Centre section of a thumb-sized servo. It holds motor, angle sensor and gear pin upright. Origin: centre in plan, lower seam z = 0; mm.

- Motor, from below: can 8 x 8, nose 2.5 x 0.9, at x -4.75, front face z 8.0.
- Sensor, from below: 7 square, corners R1.5, at x 4.95, face z 6.3. Its 3 mm bush takes a nut, 4 across flats, from z 7.7 to 8.7.
- Pin: 0.8, ends chamfered 0.1, x -0.05, foot z 8.0, 15 N sideways at stall. A wheel 8.07 across turns on it, teeth from z 9.2, hub 2.6 from z 9.1. The stub of its moulding gate runs round under it, within 2.8 of the axis.
- Gear centres may open by 0.075.
- Upper cover: 19.4 x 9.5 inside, seam z 9.0.
- Lower cover: 19.4 x 9.5 inside, holds a board, top at z -0.5.
- Four 1 mm screws pass at (±9.3, ±4.35), in posts that reach 3 in from the outer faces of both covers.
- Three 0.9 mm cores leave at +x, centred on z -0.05.
- Frame opening 21.8 x 11.9.

100,000 a year, -10 to +50 C.

Everything hangs from one deck, so this is a single ABS moulding, cored from both ends. Outside it is 21.6 x 11.7 mm, 0.1 clear of the frame a side.

Moulding alone will not hold the gear centres. The motor's pilot (2.51), the sensor's (3.01) and the pin's seat (0.8) are reamed afterwards in one jig. The pilots only centre. Eight crush ribs in each seat do the gripping, 0.09 tight across.

The deck is 1.0 thick over the motor, and 0.7 near the pin. A raised boss gives the pin a blind seat 1.1 deep, loaded to 15 / (0.8 x 0.9) = 21 MPa, and carries the wheel's hub. A 5.8 well sinks the nut below the wheel.

A 0.6 lip with 0.05 play a side locates the upper cover. Ribs running 0.4 past the lower seam locate the other cover and keep the board down. Screw holes start at 1.25 and taper with the draft. The notch at +x is the upper 0.3 of a 0.7 gap that pinches the cores.

CAD program (build123d, mm):

```python
"""Middle case. z = 0 is the lower seam; the heights named below count from the servo's base, 3.6 under it, and up() shifts them. stock: what the mould leaves on the diameters of the three reamed holes."""

from collections import namedtuple
from math import radians, tan
from build123d import *

LENGTH = 21.6
WIDTH = 11.7
CORNER_R = 0.7
LOWER_SEAM = 3.6
UPPER_SEAM = 12.6
DRAFT = 0.6  # degrees
WALL, PLATE = 1.1, 1.0  # upright and level walls
LIP_PLAY = 0.05  # a side, where the case parts locate each other
LEAD_IN, FINE_LEAD_IN = 0.3, 0.1  # the fine one where the wall or the length is under 1
OUTPUT_X = (LENGTH - WIDTH) / 2
PIN_X = OUTPUT_X - 5.0
MOTOR_X = PIN_X - 4.7
BOSS_Z = 18.85
BUSH_L = 0.9
SCREW_INSET = 1.5
SCREW_PITCH_X, SCREW_PITCH_Y = LENGTH - 2 * SCREW_INSET, WIDTH - 2 * SCREW_INSET
SCREW_CLEAR_D = 1.25
POST, INSIDE_R, FLOOR_R = 2 * SCREW_INSET, 0.3, 0.2  # from each outer face; the rooms' upright and level corners
DECK_Z, DECK_UNDER = UPPER_SEAM, UPPER_SEAM - PLATE
LIP_T, LIP_H = 1.05, 0.6
SEAT_Z, SEAT_PLAY, SEAT_R = 8.6, 0.1, 0.5  # mouths of the motor's and the potentiometer's seats
CRUSH_R, CRUSH_GRIP, CRUSH_PITCH, MOTOR_CRUSH_L = 0.5, 0.09, 3.0, 1.8  # crush ribs in the seats, tight on the size across
PILOT_PLAY = 0.01  # reamed pilots of the motor's nose and the potentiometer's bush
RIB_W, RIB_H, END_RIB_Y, MOTOR_RIB_X = 1.1, 0.95, 2.15, -1.9
CORING_X, CORING_Y, CORING_D = -0.15, 3.7, 1.7
THRUST_D, THRUST_H = 2.6, 0.1  # a boss on the deck and a hub under the first wheel, which keep the brass pinion pressed into that wheel off the ABS
NUT_WELL_D, NUT_Z = 5.8, 11.3  # takes the potentiometer's nut and its socket, under the first wheel
Gear = namedtuple("Gear", "teeth module pressure_angle shift tip_d root_d")
FIRST_WHEEL = Gear(51, 0.15, 20, -0.04, 8.07, 7.33)
END_PLAY = 0.15
THRUST_Z = DECK_Z + THRUST_H
GATE_X = 2.2
GATE_POCKET_D = 1.2
GATE_RELIEF = 0.3  # in the deck, where the stub of the wheel's moulding gate runs round
PIN_D, PIN_L = 0.8, 8.0
PIN_Z = BOSS_Z + BUSH_L - END_PLAY - PIN_L  # foot of the pin, which is shut in between this seat and a blind one in the upper cover
MOTOR_D = 8.0
MOTOR_NOSE_D = 2.5
POT_Z = 9.9
POT_W = 7.0
POT_R = 1.5
POT_BUSH_D = 3.0
BOARD_Z, BOARD_T, BOARD_PLAY = 2.3, 0.8, 0.1
BOARD_TOP = BOARD_Z + BOARD_T
CORE_D = 0.9
NOTCH_W, NOTCH_H = 3.2, 0.7  # pinches the cores, and keeps a pull off their pads
LEAD_Z = BOARD_TOP + CORE_D / 2
ON_BASE = (Align.CENTER, Align.CENTER, Align.MIN)
HANGING = (Align.CENTER, Align.CENTER, Align.MAX)


def level(z):
    return Plane.XY.offset(z)


def room_outline(inset=0.0, post=POST, ribs=False):
    """The inside of the case in plan, between its four screw posts."""
    x, y = LENGTH / 2 - WALL - inset, WIDTH / 2 - WALL - inset
    notch = post - WALL
    quarter = [(x, y - notch), (x - notch, y - notch), (x - notch, y)]
    half = quarter + [(-u, v) for u, v in reversed(quarter)]
    with BuildSketch() as room:
        with BuildLine():
            FilletPolyline(*half, *[(-u, -v) for u, v in half], radius=[INSIDE_R, SCREW_INSET, INSIDE_R] * 4, close=True)
        make_face()
        if ribs:
            with Locations(*rib_places()):
                Rectangle(2 * RIB_H, RIB_W, mode=Mode.SUBTRACT)
            with GridLocations(2 * x, 2 * END_RIB_Y + RIB_W, 2, 2):  # ties the end ribs to the posts
                Rectangle(2 * RIB_H, RIB_W, mode=Mode.SUBTRACT)
    return room.sketch


def drafted_room(height, ribs=False):
    with BuildPart() as room:
        extrude(room_outline(ribs=ribs), amount=height)
        draft([f for f in room.faces() if abs(f.normal_at().Z) < 0.1], Plane.XY, DRAFT)
        fillet(room.edges().group_by(Axis.Z)[-1], FLOOR_R)
    return room.part


def rib_places():
    """Where each rib meets the wall, with +X pointing out of the case."""
    x, y = LENGTH / 2 - WALL, WIDTH / 2 - WALL
    sides = [Location((at, side * y), side * 90) for at in (MOTOR_RIB_X, OUTPUT_X) for side in (-1, 1)]
    ends = [Location((end * x, side * END_RIB_Y), 90 - end * 90) for end in (-1, 1) for side in (-1, 1)]
    return sides + ends


def from_below(x, z):
    return Location((x, 0, z), (180, 0, 0))


def screw_places(z):
    return [(i * SCREW_PITCH_X / 2, j * SCREW_PITCH_Y / 2, z) for i in (-1, 1) for j in (-1, 1)]


def core_pin(d, length):
    """Cuts a drafted hole upward from the current locations."""
    Cone(d / 2, d / 2 - length * tan(radians(DRAFT)), length, align=ON_BASE, mode=Mode.SUBTRACT)


def crush_rib(length):
    """A round rib, mostly sunk in the wall of a seat, with a lead-in at its lower end."""
    with BuildPart() as rib:
        Cylinder(CRUSH_R, length, align=HANGING)
        chamfer(rib.edges().group_by(Axis.Z)[0], LEAD_IN)
    return rib.part


stock = 0.0

up = lambda z: z - LOWER_SEAM
seat = up(SEAT_Z)
with BuildPart() as case:
    with BuildSketch():
        RectangleRounded(LENGTH, WIDTH, CORNER_R)
    extrude(amount=up(UPPER_SEAM), taper=DRAFT)
    # lip that locates the top cover, and the gear deck inside it
    with BuildSketch(level(up(UPPER_SEAM))):
        add(room_outline(LIP_PLAY))
    extrude(amount=LIP_H)
    chamfer(case.edges().group_by(Axis.Z)[-1], LEAD_IN)
    with BuildSketch(level(up(DECK_Z))):
        add(room_outline(LIP_PLAY + LIP_T))
        with Locations((PIN_X, 0)):
            Circle(FIRST_WHEEL.tip_d / 2 + 0.15)
    extrude(amount=LIP_H, mode=Mode.SUBTRACT)
    with Locations((PIN_X, 0, up(DECK_Z - GATE_RELIEF))):
        Cylinder(GATE_X + GATE_POCKET_D / 2, GATE_RELIEF, align=ON_BASE, mode=Mode.SUBTRACT)
        Cylinder(THRUST_D / 2, THRUST_H + GATE_RELIEF, align=ON_BASE)
    with Locations((PIN_X, 0, up(THRUST_Z))):
        CounterSinkHole((PIN_D - stock) / 2, PIN_D / 2 + FINE_LEAD_IN, THRUST_Z - PIN_Z, 90)
    with Locations((OUTPUT_X, 0, up(NUT_Z))):
        Cylinder(NUT_WELL_D / 2, DECK_Z - NUT_Z, align=ON_BASE, mode=Mode.SUBTRACT)
    # room for the wiring; the ribs run on past the seam, locate the bottom cover and keep the board down
    add(drafted_room(seat, ribs=True), mode=Mode.SUBTRACT)
    with BuildSketch():
        with Locations(*rib_places()):
            with Locations((-(RIB_H + LIP_PLAY) / 2, 0)):
                Rectangle(RIB_H - LIP_PLAY, RIB_W)
    extrude(amount=up(BOARD_TOP + BOARD_PLAY))
    # seats of motor and potentiometer, and corings beside them
    with BuildPart(mode=Mode.SUBTRACT) as motor_seat:
        with Locations((MOTOR_X, 0, seat)):
            Cylinder((MOTOR_D + SEAT_PLAY) / 2, DECK_UNDER - SEAT_Z, align=ON_BASE)
        fillet(motor_seat.edges().group_by(Axis.Z)[-1], SEAT_R)
    with BuildSketch(level(seat)):
        with Locations((OUTPUT_X, 0)):
            RectangleRounded(POT_W + SEAT_PLAY, POT_W + SEAT_PLAY, POT_R + SEAT_PLAY / 2)
    extrude(amount=POT_Z - SEAT_Z, mode=Mode.SUBTRACT)
    with Locations((MOTOR_X, 0, up(DECK_UNDER))):
        with PolarLocations((MOTOR_D - CRUSH_GRIP) / 2 + CRUSH_R, 8, start_angle=22.5):
            add(crush_rib(MOTOR_CRUSH_L))
    with Locations((OUTPUT_X, 0, up(POT_Z))):
        with PolarLocations((POT_W - CRUSH_GRIP) / 2 + CRUSH_R, 4):
            with GridLocations(0, CRUSH_PITCH, 1, 2):
                add(crush_rib(POT_Z - SEAT_Z))
    with Locations((CORING_X, CORING_Y, seat), (CORING_X, -CORING_Y, seat)):
        core_pin(CORING_D, DECK_UNDER - SEAT_Z)
    # pilots, countersunk toward the seats
    for x, z, d in ((MOTOR_X, DECK_UNDER, MOTOR_NOSE_D), (OUTPUT_X, POT_Z, POT_BUSH_D)):
        with Locations(from_below(x, up(z))):
            CounterSinkHole((d + PILOT_PLAY - stock) / 2, d / 2 + LEAD_IN, DECK_Z - z, 90)
    with Locations(*screw_places(0)):
        core_pin(SCREW_CLEAR_D, up(UPPER_SEAM))
    # upper half of the lead's notch
    with Locations((LENGTH / 2, 0, up(LEAD_Z))):
        Box(4 * WALL, NOTCH_W, NOTCH_H, mode=Mode.SUBTRACT)

result = case.part
```
